- This arm links a truck's steering head to its tilt axis. Datum: that axis, with z up the arm.
- It swings between two plates 63 mm apart, from 30° to 65° off vertical.
- Pivot: a steel sleeve, 24 mm outside and 60 long, crosses the arm at z = 0.
- Head: its steel foot closes the arm's end at z = 220 and is 58 mm wide.
- Gas spring: 18 mm body, 150 N, on an 8 mm cross pin at z = 165. It leaves through the arm's back, crossing it near z = 105.
- Stops meet the back, 25 mm behind the axis, at z = -40 to -24 and at z = 66.
- A 6 mm cable comes up from below and runs inside.
- Room: nothing beyond 50 mm below the axis.
- Load: 300 N by hand, 370 mm from the axis.
- 300 a year.

Spring and cable have to run inside, so the arm is a rectangular tube: 50 × 60 × 3 mm S355, sawn 260 mm long. At 60 wide it leaves 1.5 mm a side between the plates for the pivot's flanges and play.

The tail reaches 40 mm below the axis to meet its stop. Its corner swings at √(40² + 25²) = 47 mm, inside the 50 allowed.

A slot 24 mm wide, from z = 50 to 152, lets the 18 mm spring through the back at every tilt. This is the weakest section: 300 N × 320 mm gives 96 N m and about 14 MPa. The 3 mm wall is there for the welds more than for strength.

A 16 mm notch at the foot of the back wall passes the cable when the arm is down. The side walls have 24.2 mm holes for the sleeve, welded in, and 8 mm holes for the spring's pin.

The model, in FreeCAD:

```python
"""Tiller arm."""

import FreeCAD as App
import Part
from FreeCAD import Vector

TILLER_TUBE, TILLER_W, TILLER_WALL, TILLER_TAIL, TILLER_LENGTH = 50, 60, 3, 40, 220
TILLER_SLOT, SLEEVE_D = (24, 50, 152), 24
TILLER_NOTCH = (16, -26)
STRUT_HEAD = 165


def slab(x0, x1, y0, y1, z0, z1, r):
    """A block, its upright edges rounded by r."""
    block = Part.makeBox(x1 - x0, y1 - y0, z1 - z0, Vector(x0, y0, z0))
    return block.makeFillet(r, [e for e in block.Edges if e.BoundBox.ZLength > 1])


def barrel(d, a, b):
    way = b - a
    return Part.makeCylinder(d / 2, way.Length, a, way)


def tiller_slot():
    r, low, high = slot / 2, z0 + slot / 2, z1 - slot / 2
    profile = Part.Wire([
        Part.LineSegment(Vector(-h, r, low), Vector(-h, r, high)).toShape(),
        Part.Arc(Vector(-h, r, high), Vector(-h, 0, z1), Vector(-h, -r, high)).toShape(),
        Part.LineSegment(Vector(-h, -r, high), Vector(-h, -r, low)).toShape(),
        Part.Arc(Vector(-h, -r, low), Vector(-h, 0, z0), Vector(-h, r, low)).toShape(),
    ])
    return Part.Face(profile).extrude(Vector(TILLER_WALL, 0, 0))


def tiller_notch():
    half, top = TILLER_NOTCH[0] / 2, TILLER_NOTCH[1]
    bottom = -TILLER_TAIL - 2 * half
    block = Part.makeBox(TILLER_WALL, 2 * half, top - bottom, Vector(-h, -half, bottom))
    return block.makeFillet(half - 1, [e for e in block.Edges if e.BoundBox.XLength > 1])


h, w, (slot, z0, z1) = TILLER_TUBE / 2, TILLER_W / 2, TILLER_SLOT
arm = slab(-h, h, -w, w, -TILLER_TAIL, TILLER_LENGTH, 1.5 * TILLER_WALL)
arm = arm.cut(slab(TILLER_WALL - h, h - TILLER_WALL, TILLER_WALL - w, w - TILLER_WALL,
                   -TILLER_TAIL, TILLER_LENGTH, 0.5 * TILLER_WALL))
arm = arm.cut(tiller_slot())
arm = arm.cut(tiller_notch())
arm = arm.cut(barrel(SLEEVE_D + 0.2, Vector(0, -w, 0), Vector(0, w, 0)))
arm = arm.cut(barrel(8, Vector(0, -w, STRUT_HEAD), Vector(0, w, STRUT_HEAD)))

result = arm
Part.show(result)
```
